- Free-running side of a robot joint. A fork is driven by a motor on one side and turns on this wheel on the other.
- Bearing: 8 × 12 × 3.5 mm, with a flange 13.6 × 0.8 mm. Its inner ring slides on a fixed 8 mm stub.
- Fork leg: flat, inner face 5 mm from the face that carries the stub. Four 2.2 mm holes on a 16 mm circle. Legs 2 mm thick take M2 × 5 screws, those 3 mm thick M2 × 6.
- Plates on the face that carries the stub: in the four arm joints one 1.5 mm thick, its edge 10.5 mm from the axis; in the hip and ankle pitch joints one 2 mm thick, with a 23.6 mm hole round the axis.
- The wheel must move 0.7 mm toward that face while the fork slides on, then be drawn out against the leg.
- Once the fork is on, only the rim can be reached, and the threads must still be turned to the holes.
- Radial load about 40 N, more in falls; slow swinging motion.
- 300 a year.

The axial room is 5 mm. A 3 mm wheel plus the bearing's 0.8 mm flange leaves 1.2 mm, enough for the 0.7 mm of travel. It also gives the M2 screws 3 mm of thread, over seven turns, so no nuts are needed behind.

I turn it from 6061-T6 bar, because the bearing seat must be round and square to the face. The bore is 11.99 mm for a light press on the 12 mm ring, with a 0.3 mm lead-in on the side where the bearing enters. The bearing ends 0.3 mm below the other face and cannot rub on the fork.

The outside is 22 mm. That leaves 2 mm of metal outside the threads and 1 mm toward the bore. Its edge on the fork's side is chamfered by 0.5 mm, so the fork slides over it. A 1.2 mm hole in the rim takes a pin, which turns the threads into line.

In the arm joints a rim 22 mm across over its whole width misses the travel by 0.2 mm: it meets the 1.5 mm plate after 0.5 mm. So the outer edge on the bearing's side is turned down to 20 mm across over a length of 0.5 mm, in place of a chamfer. This step passes 0.5 mm inside the plate's edge, and the full rim behind it has 5 - 2.5 - 1.5 = 1 mm to move. That clears the plate and still leaves 1 mm of metal outside the threads there.

CAD program (FreeCAD, mm):

```python
"""Idler wheel. The face at z = 0 lies against the fork's leg; the bearing enters at z = 3, which looks toward the face that carries the stub."""

import math
import FreeCAD as App
import Part
from FreeCAD import Vector

M2 = 2
HORN_D, HORN_T, HORN_PCD, HORN_CHAMFER = 22, 3, 16, 0.5
HORN_HOLES = [(HORN_PCD / 2 * math.cos(math.radians(a)), HORN_PCD / 2 * math.sin(math.radians(a))) for a in range(45, 360, 90)]
BEARING_D = 12
WHEEL_SEAT_D = BEARING_D - 0.01
LEAD_IN = 0.3
STEP_D, STEP_H = 20, 0.5  # on the bearing's side the rim passes inside the edge of the arm's plate, 10.5 from the axis
TOMMY_D, TOMMY_DEPTH = 1.2, 2.5  # a pin in the wheel's rim turns its threads to the fork's holes

wheel = Part.makeCylinder(HORN_D / 2, HORN_T - STEP_H)
bottom = [e for e in wheel.Edges if e.CenterOfMass.z < 0.01]
wheel = wheel.makeChamfer(HORN_CHAMFER, bottom)
wheel = wheel.fuse(Part.makeCylinder(STEP_D / 2, HORN_T)).removeSplitter()
wheel = wheel.cut(Part.makeCylinder(WHEEL_SEAT_D / 2, HORN_T))
top = [e for e in wheel.Edges if e.CenterOfMass.z > HORN_T - 0.01]
wheel = wheel.makeChamfer(LEAD_IN, [min(top, key=lambda e: e.Length)])

holes = [Part.makeCylinder(M2 / 2, HORN_T + 2, Vector(x, y, -1)) for x, y in HORN_HOLES]
tommy = Part.makeCylinder(TOMMY_D / 2, TOMMY_DEPTH + 1, Vector(HORN_D / 2 - TOMMY_DEPTH, 0, HORN_T / 2), Vector(1, 0, 0))
wheel = wheel.cut(holes + [tommy])

result = wheel
Part.show(result)
```
